Balls of up to 68.6 mm and 58 g drop from a feeder and must arrive level at a launcher's aiming centre, which is the datum; x right, y back, z up. Please design the left half of the chute, split at x = 0.

The clear bore is 75 mm. Its centre line starts level at y = 14, z = -4, curves up with a radius of 110 mm about y = 14, z = 106, and goes on straight at 75° to the drop hole at y = 156. The deck's underside is at z = 217.5.

A frame tab faces inward at x = -50, with 4.5 mm holes at y = 139 and 166, z = 198. The right half has screw bosses for 2.9 mm screws, 46 mm behind the straight's centre line, 12 and 118 mm along it.

In front, launch wheels swing 25° either way; stay behind y = 14 in the middle and give way at the sides. They also tilt about the datum, from 5° down to 45° up. The top one then reaches back over the bend to y = 62 at z = 67, so the bend must stay open on its inner side. A ball arrives at about 2 m/s. 3,000 a year.

The forces are small: at the foot of the bend a ball presses with 0.058 × 2² / 0.11 + 0.058 × 9.81 = 2.7 N. So a 2.5 mm wall in ABS is enough. Splitting at x = 0 leaves a half without undercuts, which is drawn sideways from a simple mould.

A falling ball follows the rear and outer side of the bend. The chute is therefore an open trough for most of its way. That also lets in the top launch wheel when it tilts up: it reaches about 80 mm from the bend's axis, and the trough's edges lie at 110 mm. Only the last part under the deck, from z = 178 up, is closed all round, as there the ball comes in from above. It ends at z = 214, 3.5 mm under the deck.

The mouth starts at y = 14.5 in the middle and is swept back by 0.4 mm for each millimetre sideways, away from the swinging wheels.

A flat fin along the seam has two 3.2 mm holes for the screws into the right half. Two bosses reach out to the frame's tab at x = -50, with pilot holes for 4.2 mm screws.

The model, in CadQuery:

```python
"""Left chute."""

import math
import cadquery as cq

THIN = 2.5  # wall
DRAFT = 1
LARGE = 4.2
LARGE_BOSS = 8.6
HEAD_Z = 218  # the datum's height over the floor, from which CHUTE_SHUT, CHUTE_TOP and the heights in CHUTE_SCREWS count
CHUTE_BORE, CHUTE_R, CHUTE_AT, CHUTE_SLOPE = 75, 110, (14, 106), 75  # the centre line: an arc about CHUTE_AT (y, z), then straight
CHUTE_SWEEP = 0.4  # its mouth is swept back at the sides, clear of the wheels at full pan
CHUTE_SHUT, CHUTE_TOP, CHUTE_TAB, CHUTE_SCREWS = 396, 432, 50, [(139, 416), (166, 416)]
CHUTE_FIN = 46
CHUTE_SEAM_SCREWS = (12, 118)


def polar(radius, angle):
    return radius * math.cos(math.radians(angle)), radius * math.sin(math.radians(angle))


def round_bar(spots, diameter, depth, flare):
    """Round bodies that start at x = CHUTE_TAB and run behind it, widening by flare degrees a side."""
    root = diameter / 2 + depth * math.tan(math.radians(flare))
    bar = cq.Solid.makeCone(root, diameter / 2, depth)
    return (
        cq.Workplane("YZ", origin=(CHUTE_TAB - depth, 0, 0))
        .pushPoints(spots)
        .eachpoint(lambda loc: bar.moved(loc), True)
        .combine()
    )


CHUTE = cq.Plane(
    origin=(0, CHUTE_AT[0] + polar(CHUTE_R, CHUTE_SLOPE - 90)[0], CHUTE_AT[1] + polar(CHUTE_R, CHUTE_SLOPE - 90)[1]),
    xDir=(1, 0, 0),
    normal=(0, *polar(1, CHUTE_SLOPE)),
)
CHUTE_SIDE = cq.Plane(origin=CHUTE.origin, xDir=CHUTE.yDir, normal=(1, 0, 0))  # the seam's plane: x behind the straight, y along it
CHUTE_SEAM = [(CHUTE_FIN, along) for along in CHUTE_SEAM_SCREWS]


def chute_quarter(back):
    way = 1 if back else -1
    inner, outer = CHUTE_BORE / 2, CHUTE_BORE / 2 + THIN
    mid = math.sqrt(0.5)
    return (
        cq.Workplane(CHUTE)
        .moveTo(inner, 0)
        .lineTo(outer, 0)
        .threePointArc((outer * mid, way * outer * mid), (0, way * outer))
        .lineTo(0, way * inner)
        .threePointArc((inner * mid, way * inner * mid), (inner, 0))
        .close()
    )


def chute_ends():
    high = CHUTE_TOP - HEAD_Z

    def ends(x):
        mouth = CHUTE_AT[0] + 0.5 + CHUTE_SWEEP * x
        top = high - x * math.tan(math.radians(DRAFT))
        return [(mouth, -60), (240, -60), (240, top), (mouth, top)]

    return (
        cq.Workplane("YZ")
        .polyline(ends(0)).close()
        .workplane(offset=60)
        .polyline(ends(60)).close()
        .loft(ruled=True)
    )


def plain_chute():
    """The right half: a trough, which is shut all round only under the deck."""
    low, high = CHUTE_SHUT - HEAD_Z, CHUTE_TOP - HEAD_Z
    spots = [(y, z - HEAD_Z) for y, z in CHUTE_SCREWS]
    shut = (
        cq.Workplane("YZ")
        .polyline([(60, low), (200, low), (200, high + 40), (60, high + 40)])
        .close()
        .extrude(60, taper=DRAFT)
    )
    fin = (
        cq.Sketch()
        .polygon([
            (CHUTE_BORE / 2 + 1, -4),
            (CHUTE_FIN + 5, 5),
            (CHUTE_FIN + 5, 126),
            (CHUTE_BORE / 2 + 1, 134),
            (CHUTE_BORE / 2 + 1, -4),
        ])
        .vertices(">X")
        .fillet(4)
    )
    bore = cq.Workplane(CHUTE).workplane(offset=70).circle((CHUTE_BORE + THIN) / 2).extrude(100)
    bosses = round_bar(spots, LARGE_BOSS, 18, DRAFT).cut(bore)
    pilots = round_bar(spots, round(0.82 * LARGE, 1), 12, -0.55)
    return (
        chute_quarter(False).extrude(170)
        .intersect(shut)
        .union(chute_quarter(True).extrude(170))
        .union(chute_quarter(True).revolve(CHUTE_SLOPE, (0, -CHUTE_R, 0), (-1, -CHUTE_R, 0)))
        .union(cq.Workplane(CHUTE_SIDE).placeSketch(fin).extrude(THIN))
        .union(bosses)
        .cut(pilots)
        .intersect(chute_ends())
    )


seam_holes = cq.Workplane(CHUTE_SIDE).pushPoints(CHUTE_SEAM).circle(3.2 / 2).extrude(-THIN)
chute = plain_chute().mirror("YZ").cut(seam_holes)

result = chute
```
